Please design a stiffener for the tail of a quadcopter's 3 mm deck. Two posts stand on the deck there, and carry a video antenna that weighs about 20 g and reaches 172 mm up and back. Between the posts the deck is only about 8 mm wide, from a window that ends at y = 94 to the rear edge at y = 102.

Dimensions are from the aircraft's centre, y rearward. The posts are at (±9.5, 98), with M3 threads 8 mm deep from the deck's top face. The stiffener lies against the deck's underside. It has 7 mm of height to itself before it hangs lower than the arms.

At 13 g the antenna pulls with under 3 N, but it also gets caught and bent in handling. Outdoors; 1,000 a year.

The deck is weakest between the posts, so this part is a short bar that bridges them: two broad ends round the screws, and a neck about 5 mm wide along the deck's narrow strip.

With flight loads under 3 N, 1.5 mm of phenolic laminate is enough. It adds half the deck's thickness where handling would bend it, and uses little of the 7 mm below. M3x10 screws pass through 4.5 mm of plate and enter the posts by 5.5.

The front edge is notched at the middle, where the deck's window ends, and the rear edge stays within the deck's. The whole piece is about 28 x 13 mm. It has two 3.2 mm holes and no windows, since there is hardly any mass to save. A 2 mm cutter routs it in one set-up.

The model, in CadQuery:

```python
"""Tail plate."""

import math
import cadquery as cq

TAIL_T = 1.5
M3_CLEAR = 3.2
TAIL_POST = (9.5, 98)
TAIL_EDGE = [(0, 96.2, 4), (3.8, 94.6, 2), (5.3, 91.7, 1.2), (14.4, 94.6, 1.5), (13.1, 104.2, 2.5), (7.5, 105.1, 2), (4.2, 101.9, 2), (0, 101.2, 8)]


def pair(x, y):
    return [(x, y), (-x, y)]


def both_sides(half):
    return half + [(-x, y, r) for x, y, r in reversed(half) if x]


def outline(corners):
    """A polygon with a radius at each corner."""
    points, bends = [cq.Vector(x, y) for x, y, _ in corners], []
    for k, (corner, (_, _, radius)) in enumerate(zip(points, corners)):
        back, ahead = (points[k - 1] - corner).normalized(), (points[(k + 1) % len(points)] - corner).normalized()
        half = back.getAngle(ahead) / 2
        reach, sag = radius / math.tan(half), radius / math.sin(half) - radius
        bends.append((corner + back * reach, corner + (back + ahead).normalized() * sag, corner + ahead * reach))
    start = bends[-1][2]
    wire = cq.Workplane("XY").moveTo(start.x, start.y)
    for begin, middle, end in bends:
        wire = wire.lineTo(begin.x, begin.y).threePointArc((middle.x, middle.y), (end.x, end.y))
    return wire.close()


plate = (
    outline(both_sides(TAIL_EDGE))
    .extrude(TAIL_T)
    .faces(">Z")
    .workplane(origin=(0, 0, 0))
    .pushPoints(pair(*TAIL_POST))
    .hole(M3_CLEAR)
)

result = plate
```
